A toy robot's shoulder cannon puffs water mist, and this is its front end. It guides the mist out, keeps drips away from the inside, and shows a small red lamp above the bore.

Measure forward from the front face of the mist disc, on the cannon's level axis. The disc sits in a soft silicone sleeve whose front lip is 1.7 mm thick, with an 11.2 mm bore. At the top the lip has a notch 3 mm wide for the disc's leads. The sleeve's seat in the water tank squeezes it by 0.6 mm across, which narrows the bore. The cannon's two halves close round us. They have a baffle with a 13 mm hole from 1.7 to 3.2 mm, a groove 25.5 mm across from 3.4 to 5.35 mm, then a 23.9 mm opening up to the cannon's end at 7 mm. Above its hole the baffle has a slot 3.6 mm wide for the leads. A slot 2.2 mm wide at the bottom of the groove, reaching 13.5 mm from the axis, can stop us turning.

The lamp is 3 mm across with a 3.8 mm collar, and its leads and the disc's come forward over the top. The muzzle should stand out by about 10 mm. Black, 100,000 a year.

Mist condenses on whatever it touches, so the nozzle decides the shape. It is a tube about 17 mm long whose bore grows from 6.6 mm at the disc to 7.4 mm at the front. Its floor therefore slopes outward, though by only 1.4°. Small drops cling at that slope. Once they have merged, the water should run out at the front instead of back to the disc, which a first moulding has to show.

The tube's inner end enters the sleeve's lip and is about 0.05 mm larger than the 11.2 mm bore. With the tank's squeeze this makes the joint tight, except at the notch for the disc's leads. There mist can get into the cannon, so the notch must be filled round the leads with neutral-curing silicone sealant, which doesn't corrode them, before the cannon is closed. The tube stops 0.45 mm short of the disc, so the disc can vibrate.

Round the tube stands an outer skin 23.6 mm across, with an open space between them for the lamp and its leads. At its back a 25 mm flange, 1.8 mm thick, lies in the cannon's groove. The cannon's halves trap it, so it needs no screw. A 2 mm key at the bottom keeps the lamp on top, and a notch opposite lets the leads through.

The lamp's hole is 3.1 mm, 7.95 mm above the axis. That is midway between tube and skin, and leaves the lamp's collar 0.25 mm on both sides. Only 0.25 mm higher, the collar would have no clearance to the skin. Black ABS, moulded with the parting at the flange.

CAD program (FreeCAD, mm):

```python
"""Muzzle. Its nozzle is tight in the mist disc's sleeve and widens outward, so that what condenses in it drains toward the front.
The cannon's axis is y, forward is -y and z is up; the mist disc's front face lies at y = -40.95."""

import math
import FreeCAD as App
import Part
from FreeCAD import Vector

DRAFT = math.tan(math.radians(1.5))
FORWARD = Vector(0, -1, 0)


def rect(x0, x1, z0, z1, y, inset=0.0):
    """A closed rectangular wire across the axis at y, drawn in by inset."""
    x0, x1, z0, z1 = x0 + inset, x1 - inset, z0 + inset, z1 - inset
    return Part.makePolygon([Vector(x0, y, z0), Vector(x1, y, z0), Vector(x1, y, z1), Vector(x0, y, z1), Vector(x0, y, z0)])


MUZZLE_Y, MUZZLE_R, MUZZLE_LAMP, BAFFLE_Y = -58, 11.8, 7.95, -44.3  # the lamp's collar lies midway between tube and skin
NOZZLE_END = 41.4


def muzzle_wire_notch():
    y0, y1 = BAFFLE_Y + 1, BAFFLE_Y - 2.4
    sides = (-1.9, 1.9, MUZZLE_R - 2.6, MUZZLE_R + 2)
    return Part.makeLoft([rect(*sides, y0), rect(*sides, y1, (y0 - y1) * DRAFT)], True, True)


r, face, foot = MUZZLE_R, -MUZZLE_Y, -BAFFLE_Y
# (radius, distance forward)
profile = [(3.7, face), (5.4, face), (5.8, face - 0.8), (r - 1.2, face - 0.8), (r - 0.15, face - 2), (r, foot + 1.9), (r + 0.7, foot + 1.9),
           (r + 0.7, foot + 0.1), (r - 1.5, foot + 0.1),
           (r - 1.7, face - 2.6), (5.8, face - 2.6), (5.62, NOZZLE_END + 0.4), (5.3, NOZZLE_END), (3.3, NOZZLE_END), (3.7, face)]
outline = Part.makePolygon([Vector(0, -h, radius) for radius, h in profile])
muzzle = Part.Face(outline).revolve(Vector(0, 0, 0), FORWARD, 360)

# the key below the flange, rooted in its rim
key = Part.makeBox(2, 1.8, 1.3, Vector(-1, -foot - 1.9, -r - 1.5))
lamp_hole = Part.makeCylinder(3.1 / 2, 5, Vector(0, 4 - face, MUZZLE_LAMP), FORWARD)
muzzle = muzzle.fuse(key).cut(lamp_hole).cut(muzzle_wire_notch()).removeSplitter()

result = muzzle
Part.show(result)
```
